A servo motor sits on the 8 mm roof of a closed belt housing and is slid to tension the belt; this part takes its screws from inside, where no spanner reaches. Measured from the driven screw's axis, the motor's axis is at x = 77.5 and moves ±1.5 mm. Four M5 × 20 screws on a 49.5 mm square pass a 7 mm motor flange and the roof. The motor must lift out with its 42 mm pulley on. Two fixed shoulder screws, 4 mm in diameter and 6 mm long, hang from the roof at (38, ±12). The room is 60 mm wide, from screw heads at x = 28 to a wall at x = 108.5, with corners of 6.5 mm radius there, and 8 mm deep as far as the pulley's flange; with the motor out, only the slack belt lies below. The belt pulls with up to 0.4 kN. 450 a year.

Four loose nuts would drop into the belt room as soon as the motor came off, so one plate carries all four threads. It is 5 mm S235, laser-cut, tapped and zinc-plated. Five millimetres gives each M5 one diameter of steel thread, and a 20 mm screw ends flush with it.

The 46 mm hole lets the 42 mm pulley pass with 2 mm all round. The two slots, 4.5 mm wide with 3 mm of travel, ride on the shoulder screws. On them the plate slides freely while the motor is loose, and is not lost when the motor is gone. But it hangs by its inner end only: with the full 1 mm of play over the 7 mm heads it would tip by 6 degrees, and its outer threads would sink 7.4 mm below the roof, where the motor's screws reach only 5 mm. So each shoulder carries shim washers of 4 × 8 mm between plate and head, about 0.8 mm thick in all, picked to suit the sheet's thickness and leave 0.2 mm of play. The outer threads then sink by only 1.5 mm, and all four screws catch.

It runs from x = 31 to 106.75 and is 58.5 mm wide. At the inner end of its travel it clears the screw heads by 1.5 mm, and at the outer end the wall by 0.25 mm. In the room's rounded corners, plate corners of 5 mm radius would leave only 0.04 mm, less than laser cutting holds. The plate's are of 6 mm, which gives 0.25 mm there too, and still leaves 1.4 mm of steel outside the outer threads. The narrow width gap also keeps it from turning while the screws are started.

CAD program (CadQuery, mm):

```python
"""Nut plate. It takes the motor's four screws, and slides with the motor. Its origin is the screw's axis."""

import cadquery as cq

MOTOR_X, TENSION = 77.5, 3  # belt centres, and the travel of the motor in its slots
NUT_PLATE_W, NUT_PLATE_T, NUT_PLATE_CORNER, NUT_PLATE_HOLE, NUT_PLATE_END = 58.5, 5, 6, 46, 31  # its inner end, from the screw's axis; its corners clear the room's, of 6.5
KEEPERS = ((38, -12), (38, 12))  # shoulder screws; shim washers on each leave the plate 0.2 of play
KEEPER_SLOT = 4.5
MOTOR_HOLES = 49.5

end = MOTOR_X + NUT_PLATE_W / 2
plate = (
    cq.Workplane("XY")
    .box(end - NUT_PLATE_END, NUT_PLATE_W, NUT_PLATE_T, centered=(False, True, False))
    .translate((NUT_PLATE_END, 0, 0))
    .edges("|Z")
    .fillet(NUT_PLATE_CORNER)
)
plate = (
    plate.faces(">Z")
    .workplane(origin=(0, 0, 0))
    .pushPoints(KEEPERS)
    .slot2D(TENSION + KEEPER_SLOT, KEEPER_SLOT)
    .cutThruAll()
)
plate = (
    plate.faces(">Z")
    .workplane(origin=(MOTOR_X, 0, 0))
    .hole(NUT_PLATE_HOLE)
    .rarray(MOTOR_HOLES, MOTOR_HOLES, 2, 2)
    .hole(5)
)

result = plate
```
